When a fuse link melts, this sprung lever must whip the link's copper tail, up to 5 mm thick, out of the fuse tube and release a latch finger; until then the tail holds it set. It turns 90° forward and down on a 5 mm spring pin, between walls 21.4 mm apart and with 15.3 mm free behind the pin; from the pin's axis in the set position, the tube's axis is 32.5 mm ahead and its mouth 17.5 mm up, the finger, 5.5 mm wide, reaches down to 1.5 mm up with its front face 17.5 mm ahead, and a square step, tipped 12° forward, has both its stop faces 9.2 mm from the axis. A coil spring, 15.3 mm across on a 17 mm long spacer, surrounds the pin and gives 0.45 N m; 30,000 a year must keep moving freely in salt and rain.

Salt calls for stainless sheet, 1.21 mm thick, stamped and bent into a channel. At 20 mm outside it clears the walls by 0.7 mm on each side, and its 17.6 mm inside takes the spacer and spring. The 5.6 mm holes turn freely on the pin.

The floor's top lies 9.2 mm from the axis, flat under the step when set. It runs 11.2 mm back past the pin, so after 90° this heel meets the step's other face. The heel's corner swings at 14.5 mm radius, inside the 15.3 mm available.

A window 9 mm wide lets the finger through, and its front edge holds the finger until the floor swings away.

The tip is bent up by 72° and stands under the tube's mouth, about 34 mm ahead of the pin. There the spring pulls the tail with 0.45 N m / 34 mm = 13 N. A notch 6.5 mm wide keeps the 5 mm tail from slipping off.

The part in build123d (millimetres):

```python
"""Flipper, drawn with its floor level: x ahead, z up, origin on the pin's axis at mid-width. In the set position it is turned 12 degrees (DROOP) forward about the pin."""

from math import cos, radians, sin
from build123d import *

JOURNAL_END = 37
LATCH_X = 17.5
LATCH_SLOT = 9
HUB_R = 8.5
RECESS_R = 15.3
PIVOT_HOLE = 5.6
FLIPPER_T, FLIPPER_W, FLIPPER_R, FLIPPER_TOP = 1.21, 20, 1.3, 9.2
FLIPPER_HEEL, FLIPPER_SIDE, FLIPPER_KNEE, DROOP = -11.2, 24, 27.5, 12
TIP_W, TIP_L, TIP_ANGLE, TIP_R = 12, 11, 72, 3.5
FORK_W, FORK_L, FORK_R, WINDOW_REAR, WINDOW_R = 6.5, 4, 2, 6, 0.6  # the forked tip keeps the link's tail
FLIPPER_EAR = [(FLIPPER_HEEL, 3.5), (-5, -7.5, 5), (FLIPPER_SIDE, 4, 1)]


def step(point, length, angle):
    """The point that lies a length away in the side view, at an angle from +x toward +z."""
    return point[0] + length * cos(radians(angle)), point[1] + length * sin(radians(angle))


def spot(point, y=0):
    return Pos(point[0], y, point[1])


def leaned(point, angle):
    """A point of the side view turned forward about the origin."""
    return step(step((0, 0), point[0], -angle), point[1], 90 - angle)


FLOOR_Z = FLIPPER_TOP - FLIPPER_T / 2
FLIPPER_TIP = [(FLIPPER_SIDE, FLOOR_Z), (FLIPPER_KNEE, FLOOR_Z, TIP_R), step((FLIPPER_KNEE, FLOOR_Z), TIP_L, TIP_ANGLE)]
WINDOW_FRONT = (LATCH_X - leaned((0, FLIPPER_TOP - FLIPPER_T), DROOP)[0]) / cos(radians(DROOP))
WINDOW = [(x, side * LATCH_SLOT / 2, WINDOW_R) for x, side in ((WINDOW_REAR, -1), (WINDOW_FRONT, -1), (WINDOW_FRONT, 1), (WINDOW_REAR, 1))]
FORK = [(0, -FORK_W / 2), (-FORK_L, 0, FORK_R), (0, FORK_W / 2)]


def outline(points, plane=Plane.XZ):
    """A sketch through corners, rounded where they have a radius."""
    with BuildSketch(plane) as sketch:
        Polygon(*[p[:2] for p in points], align=None)
        for u, v, *radius in points:
            if radius:
                fillet(sketch.vertices().sort_by_distance((u, v, 0))[0], radius[0])
    return sketch.sketch


def band(path, t, plane=Plane.XZ):
    """The edge view of a strip of thickness t along a middle line."""
    points = [Vector(p[:2]) for p in path]
    lefts = [(b - a).normalized().rotate(Axis.Z, 90) for a, b in zip(points, points[1:])]
    sides = {1: [], -1: []}
    for p, corner, a, b in zip(points, path, lefts[:1] + lefts, lefts + lefts[-1:]):
        for side, edge in sides.items():
            q = p + (a + b) * (side * t / 2 / (1 + a.dot(b)))
            edge.append((q.X, q.Y, *[r + t * (side * a.cross(b).Z < 0) for r in corner[2:]]))
    return outline(sides[-1] + sides[1][::-1], plane)


def disc(centre, d, plane=Plane.XZ):
    with BuildSketch(plane) as sketch:
        with Locations(centre):
            Circle(d / 2)
    return sketch.sketch


def cross_hole(centre, d):
    extrude(disc(centre, d), 2 * JOURNAL_END, both=True, mode=Mode.SUBTRACT)


with BuildPart() as part:
    y = (FLIPPER_W - FLIPPER_T) / 2
    channel = [(-y, -HUB_R), (-y, FLOOR_Z, FLIPPER_R), (y, FLOOR_Z, FLIPPER_R), (y, -HUB_R)]
    extrude(band(channel, FLIPPER_T, Plane.YZ.offset(FLIPPER_HEEL)), FLIPPER_SIDE - FLIPPER_HEEL)
    extrude(outline([*FLIPPER_EAR, (FLIPPER_SIDE, RECESS_R), (FLIPPER_HEEL, RECESS_R)]), FLIPPER_W, both=True, mode=Mode.INTERSECT)
    extrude(band(FLIPPER_TIP, FLIPPER_T), TIP_W / 2, both=True)
    extrude(outline(FORK, Plane(spot(FLIPPER_TIP[-1]) * Rot(0, -TIP_ANGLE, 0))), FLIPPER_T, both=True, mode=Mode.SUBTRACT)
    extrude(outline(WINDOW, Plane.XY.offset(FLOOR_Z)), FLIPPER_T, both=True, mode=Mode.SUBTRACT)
    cross_hole((0, 0), PIVOT_HOLE)

result = part.part
```
